A removable waste cup has to plug onto its drain without tools and without dripping, and this is the fixed half of that joint. It stands on a 3.42 mm steel arm, centred over a 13.5 mm hole, and an elbow with a G1/4 stud 11 mm long comes up through the hole to hold it and lead the liquid away. From the arm's top face, the cup's 24.5 mm bore runs from a 1 mm chamfer at its foot up to a conical floor that begins at 15 mm; an O-ring 21 × 2 seals between them. The cup is lifted off daily, there is no pressure beyond its own filling, the liquid is water with traces of solvent, and 720 are needed a year.

Liquid must leave the cup completely, so the socket's top has to lie below the cup's floor. At 12 mm tall it ends 3 mm under the floor's edge at 15 mm. It also means that a lift of 12 mm frees the cup.

The outside is 24.3 mm, 0.2 mm smaller than the bore, with a 1 mm chamfer to lead the cup on. Halfway up, a groove 2.65 mm wide with a 21.1 mm floor leaves 1.7 mm for the 2 mm cord: a 15 % squeeze, light enough to pull off by hand.

A G1/4 thread runs right through. The elbow engages 7.6 mm of it and clamps the socket to the arm, so no other fastener is needed. A parallel thread doesn't seal by itself, so the elbow's stud is wound with PTFE tape; without it, liquid would creep down the thread and drip from the arm. Almost 4 mm of wall remains between thread and groove. It is a simple turned piece from PP rod.

The model, in CadQuery:

```python
"""Cup socket."""

import cadquery as cq

G14 = (13.157, 1.337)
LEAD_IN = 1
CUP_BORE = 24.5
CUP_SOCKET_D, CUP_SOCKET_H = CUP_BORE - 0.2, 12  # the cup lifts off its socket, to make room for a receiver
CUP_RING_CORD = 2
CUP_RING_AT = 6
CUP_GLAND_D = 21.1
CUP_GLAND_W = 2.65


def half_section(*points):
    """The outline (radius, z) of a round piece."""
    return cq.Workplane("XZ").polyline(points).close()


outer, thread = CUP_SOCKET_D / 2, G14[0] / 2
socket = half_section(
    (thread, 0),
    (outer, 0),
    (outer, CUP_SOCKET_H - LEAD_IN),
    (outer - LEAD_IN, CUP_SOCKET_H),
    (thread, CUP_SOCKET_H),
).revolve(360, (0, 0, 0), (0, 1, 0))
gland = (
    cq.Workplane("XZ")
    .moveTo(CUP_GLAND_D / 2 + CUP_RING_CORD, CUP_RING_AT)
    .rect(2 * CUP_RING_CORD, CUP_GLAND_W)
    .revolve(360, (0, 0, 0), (0, 1, 0))
)

result = socket.cut(gland)
```
